A drone's belly has a payload opening 292 mm long, which cuts its 1 mm skin where the fuselage bends most, and along each side of it we need a member that carries about 640 N of push past the gap in a 4 g manoeuvre. Measured forward from the opening's rear edge, 3 mm frames begin at -7 and 296 mm, which it crosses, and it ends between frame faces at -99 and 378 mm; it lies on a flange 7 mm above the opening's edge, where the skin's inside is about 106 mm from the centre plane at the rear of the opening and 112 mm at its front. A payload 180 mm wide passes between the two members, and 200 are needed a year.

The load has to pass the opening and then find its way back into the skin, so the sill runs on to the next frame at each end: 477 mm in all, bonded to the skin along its whole length.

It is a flat strip of birch plywood cut by laser. The cut edge can follow the skin's curve directly, with no bending. At 4 mm thick and 11.6 mm wide its section is 46 mm², so 640 N makes about 14 MPa. The glued skin holds its outer edge against buckling.

The width also leaves about 4 mm between the sill and a 180 mm payload at the narrowest place. The outer edge is cut square and touches the skin at the strip's underside. The skin leans outward above that, and glue fills the thin wedge.

CAD program (OpenSCAD, mm):

```openscad
/* Payload sill. It carries the belly's push and pull past the payload hatch, and runs on to the next frame at each end. Glue fills the wedge between its edge and the skin.
y points forward, and y = 0 lies 81 mm ahead of the opening's rear edge; x = 0 is the centre plane, and z = 0 the middle of the strip's thickness. */

$fn = 96;

BOND = 0.1;
SHELL = 1;
PLY = 3;
BELLY_DRAFT = tan(3);  // the full belly has steep flanks
NOSE = 712;
TAIL_END = -1474;
FUSELAGE = [  // y, half width, depth, fullness below
    [NOSE, 0, 0, 2.2], [690, 39, 30, 2.3], [640, 69, 58, 2.5], [560, 96, 87, 2.8],
    [460, 113, 108, 3.1], [300, 124, 123, 3.7], [150, 125, 128, 4.2], [-85, 116, 125, 4.4],
    [-250, 107, 114, 3.6], [-420, 92, 97, 2.9], [-600, 78, 80, 2.6], [-800, 67, 67, 2.5],
    [-1015, 60, 58, 2.4], [-1250, 54, 50, 2.3], [-1380, 48, 46, 2.1], [TAIL_END, 41.5, 41.5, 2]];
HATCH_EDGE = 300;
LAND = 7;  // the land round a hatch reaches so far each way
PAYLOAD_HATCH = [211, -81, -92, 8];
HATCH_FRAME = HATCH_EDGE - PLY / 2;
BAY_FRAME = -181.5;
LONGERON_W = 12;
SILL_T = 4;  // the longerons beside the payload hatch
SILL_Z = PAYLOAD_HATCH[2] + LAND + BOND + SILL_T / 2;  // they lie on its land

rows = [for (r = FUSELAGE) [sqrt(NOSE - r[0]), r[1], r[2], r[3]]];

function step(rows, i) = rows[i + 1][0] - rows[i][0];

function rate(rows, i, c) = (rows[i + 1][c] - rows[i][c]) / step(rows, i);

function slope(rows, i, c) =
    i == 0 || i == len(rows) - 1 ? rate(rows, min(i, len(rows) - 2), c) :
    let (
        a = 2 * step(rows, i) + step(rows, i - 1),
        b = step(rows, i) + 2 * step(rows, i - 1),
        p = rate(rows, i - 1, c),
        q = rate(rows, i, c)
    )
    p * q > 0 ? (a + b) / (a / p + b / q) : 0;

// Column c of the row at x, on curves through the given rows that never overshoot them.
function smooth(rows, x, c) =
    let (
        k = max(0, min(len(rows) - 2, len([for (r = rows) if (r[0] <= x) 1]) - 1)),
        s = step(rows, k),
        t = (x - rows[k][0]) / s
    )
    pow(1 - t, 2) * ((1 + 2 * t) * rows[k][c] + t * s * slope(rows, k, c))
    + t * t * ((3 - 2 * t) * rows[k + 1][c] + (t - 1) * s * slope(rows, k + 1, c));

function steps(a, b, count) = [for (k = [0:count]) a + (b - a) * k / count];

// Column c of the fuselage at y.
function at(y, c) = smooth(rows, sqrt(max(NOSE - y, 0)), c);

// The half width or depth at y, inset square to its curve.
function inward(y, c, inset) =
    let (s = atan2(at(y - 0.2, c) - at(y, c), 0.2))
    at(y + inset * sin(s), c) - inset * cos(s);

// Half width of the belly at the height z, inset below its surface.
function hull_x(y, z, inset = 0) =
    let (
        w = inward(y, 1, inset),
        h = inward(y, 2, inset),
        n = at(y, 3)
    )
    (w - BELLY_DRAFT * abs(z)) * pow(max(1 - pow(abs(z) / h, n), 0), 1 / n);

INSIDE = SHELL + BOND;
front = HATCH_FRAME - PLY / 2 - BOND;
rear = BAY_FRAME + PLY / 2 + BOND;
width = LONGERON_W;
thick = SILL_T;
touch = SILL_Z - SILL_T / 2;

outer = [for (y = steps(front, rear, $fn)) [hull_x(y, touch, INSIDE) - 0.03, y]];
inner = [for (y = steps(rear, front, $fn)) [hull_x(y, touch, INSIDE) - (width - 0.4), y]];

linear_extrude(height = thick, center = true)
    polygon(concat(outer, inner));
```
